Please design the carriage that bears a sharpener's floating blade plate along two 8 mm rods. x = 0 is mid-length; y = z = 0 is the front rod's axis, y to the rear. The rear rod is at y 34.

- Rods: 229 mm free; travel at least 110. Four ball bushes, 8 × 15 × 24, 274 N each, with a push-in retaining ring, 0.3 thick, outside each.
- Frame: with the rods fully forward, its motor pedestals leave only 223 mm ahead of y 6, centred on the rods' length.
- Guide block on z 18: M3 at (±10.5, 3) and (±20, 19). Ahead of y −3 it reaches down to z 10.
- M6 studs at (±38.5, 5), upward from z 18. The blade plate's two bosses, 16 across, come to rest on z 18 round them.
- Blade plate's back at y −22; its slide, 20 wide, reaches y −12.
- Belt ends, 6 mm wide, both sides: pitch line y 46.6, z 11.75 and 21.75; 50 N peak.
- Magnet, 5 × 2, at (−48, 17), over a switch post whose top is z −10.5.

The stone gives 20 N up and 20 N fore and aft at y −73, z −14. Splashes occur. 20 a year.

The stone's lever governs. 20 N up at 73 mm ahead, with 20 N fore or aft at 14 mm below, loads the front rod with 20 × (73 + 34 + 14)/34 = 71 N, shared by two bushes good for 274 N each. The bushes go right out at the ends, with centres 71 mm apart in front and 78 mm behind, to resist twisting. A 105 mm body still leaves 124 mm of travel. Ahead of y 9 it is only 98 mm long, and so clears the pedestals by 0.5 mm at either end of that travel.

It is one PETG print. It stands on its end, so the rods' bores are upright and come out round; the bush seats are then reamed to 14.94 mm for a press fit.

The front steps down to z 9.5 to pass under the guide block, and a slot 21 mm wide clears the plate's slide. The underside lies at z −9.5, 1 mm over the switch post, which leaves 2 mm of wall under the bushes.

Two raised ears behind take both belt levels. Each is 22 mm long, which is eleven belt teeth, with two M3 inserts for a clamp.

CAD program (FreeCAD, mm):

```python
"""Carriage. The front rod's axis, the brief's y = z = 0, lies here at y 157, z 39."""

import FreeCAD as App
import Part
from FreeCAD import Vector

EDGE = 1  # broken edges of the large prints
FINE = 0.5  # broken edges of the small ones, and the lead-in of bores
PLAY = 0.2  # on diameter, round the magnet
PRESS = 0.06  # on diameter, where a piece is pressed into a print
UP = Vector(0, 0, 1)
DOWN = Vector(0, 0, -1)
RIGHT = Vector(1, 0, 0)
BACK = Vector(0, 1, 0)
HANDS = (-1, 1)  # left, right


def middle(span):
    return (span[0] + span[1]) / 2


def length(span):
    return span[1] - span[0]


def around(centre, width):
    return centre - width / 2, centre + width / 2


def grown(span, by):
    return span[0] - by, span[1] + by


def handed(hand, span):
    return tuple(sorted(hand * end for end in span))


def block(x, y, z, edge=0):
    """A box between three spans, its edges broken."""
    box = Part.makeBox(length(x), length(y), length(z), Vector(x[0], y[0], z[0]))
    if edge:
        box = box.makeChamfer(edge, box.Edges)
    return box


def bore(point, way, d, depth):
    """A hole from point on a face that looks along way."""
    return Part.makeCylinder(d / 2, depth, Vector(*point), way * -1)


def bush_seat(point, way, d, depth):
    """A tight bore with a lead-in, whose floor is a cone of 45 degrees that prints without support."""
    r = (d - PRESS) / 2
    mouth, inward = Vector(*point), way * -1
    lead = Part.makeCone(r + FINE, r, FINE, mouth, inward)
    seat = Part.makeCylinder(r, depth - FINE, mouth + inward * FINE, inward)
    floor = Part.makeCone(r, 0, r, mouth + inward * depth, inward)
    return lead.multiFuse([seat, floor])


def insert_hole(point, way, d, depth):
    """The hole of a heat-set insert."""
    return bore(point, way, d + 1, depth)


MAGNET_DISC, MAGNET_SUNK = (5, 2), 0.3
BUSH_SUNK = 1.3
BUSH_D = 15  # outer diameter
BUSH_L = 24  # length
RAIL9_H = 10  # how far the blade plate's slide reaches behind the plate's back
RAIL9_W = 20  # that slide's width
INNER = 114
PEDESTAL_BACK = 85
DOCK = ((INNER, 147), (73.5, PEDESTAL_BACK), (7, 45.5))  # the frame's room for the pieces at the rods' ends, when these are fully forward
CORNER_FRONT, CORNER_TOP = 217, 45
X_RODS = (157, 191)
X_ROD_Z = 39
AXLE_SEAT = 71
ROOF = 4.5
X_HOME = (-110, 176, 27.5)
BELT_BACK = 0.38
CROSS_RUN = 203.6  # the runs to the carriage
STACK_Z = (CORNER_TOP, AXLE_SEAT - ROOF)
END_X = (114.5, 146)
END_Y = (151.5, 215)
Y_RANGE = (END_Y[1] - CORNER_FRONT, END_Y[0] - DOCK[1][0])  # forward
CARRIAGE_HALF, NOSE_HALF = 52.5, 49
CARRIAGE_Y, CARRIAGE_Z = (166, 201), (29.5, 57)
NOSE_FRONT, NOSE_TOP, DECK_FRONT = 138, 48.5, 154
ROD_TUNNEL = 10
EAR_X, EAR_Y, EAR_Z = (30.5, CARRIAGE_HALF), (186, CROSS_RUN - BELT_BACK), around(middle(STACK_Z), 17.5)
X_MAGNET = (X_HOME[0] + END_X[0] - CARRIAGE_HALF, X_HOME[1] + Y_RANGE[0], CARRIAGE_Z[0])  # in its underside
CLAMP_SCREWS = (36, 47)
PLATE_Y = (126, 135)
POST_AT = (38.5, 162)
FLOAT_ROOM = (around(0, RAIL9_W + 2 * FINE), (PLATE_Y[1], PLATE_Y[1] + RAIL9_H))
GUIDE_SCREWS = [(hand * 10.5, 160) for hand in HANDS]
HEEL_SCREWS = [(hand * 20, 176) for hand in HANDS]
POST_D = 6


def carriage_bush_seats():
    """Mouth and way of the four ball bushes' seats."""
    return [((hand * half, y, X_ROD_Z), RIGHT * hand) for y, half in zip(X_RODS, (NOSE_HALF, CARRIAGE_HALF)) for hand in HANDS]


blocks = [
    block(around(0, 2 * NOSE_HALF), (NOSE_FRONT, CARRIAGE_Y[1]), (CARRIAGE_Z[0], NOSE_TOP), EDGE),
    block(around(0, 2 * NOSE_HALF), (DECK_FRONT, CARRIAGE_Y[1]), CARRIAGE_Z, EDGE),
]
holes = []
for hand in HANDS:
    blocks.append(block(handed(hand, EAR_X), EAR_Y, EAR_Z, EDGE))
    holes.append(insert_hole((hand * POST_AT[0], POST_AT[1], CARRIAGE_Z[1]), UP, POST_D, 9))
    for x in CLAMP_SCREWS:
        holes.append(insert_hole((hand * x, EAR_Y[1], middle(EAR_Z)), BACK, 3, 7.5))
holes.append(block(FLOAT_ROOM[0], grown(FLOAT_ROOM[1], FINE), CARRIAGE_Z))
holes.append(bore(X_MAGNET, DOWN, MAGNET_DISC[0] + PLAY, MAGNET_DISC[1] + MAGNET_SUNK))
for y in X_RODS:
    holes.append(bore((CARRIAGE_HALF, y, X_ROD_Z), RIGHT, ROD_TUNNEL, 2 * CARRIAGE_HALF))
for mouth, way in carriage_bush_seats():
    holes.append(bush_seat(mouth, way, BUSH_D, BUSH_SUNK + BUSH_L))
for x, y in GUIDE_SCREWS + HEEL_SCREWS:
    holes.append(insert_hole((x, y, CARRIAGE_Z[1]), UP, 3, 7.5))

carriage = block(around(0, 2 * CARRIAGE_HALF), CARRIAGE_Y, CARRIAGE_Z, EDGE)
for piece in blocks:
    carriage = carriage.fuse(piece).removeSplitter()
for hole in holes:
    carriage = carriage.cut(hole)

result = carriage.removeSplitter()
Part.show(result)
```
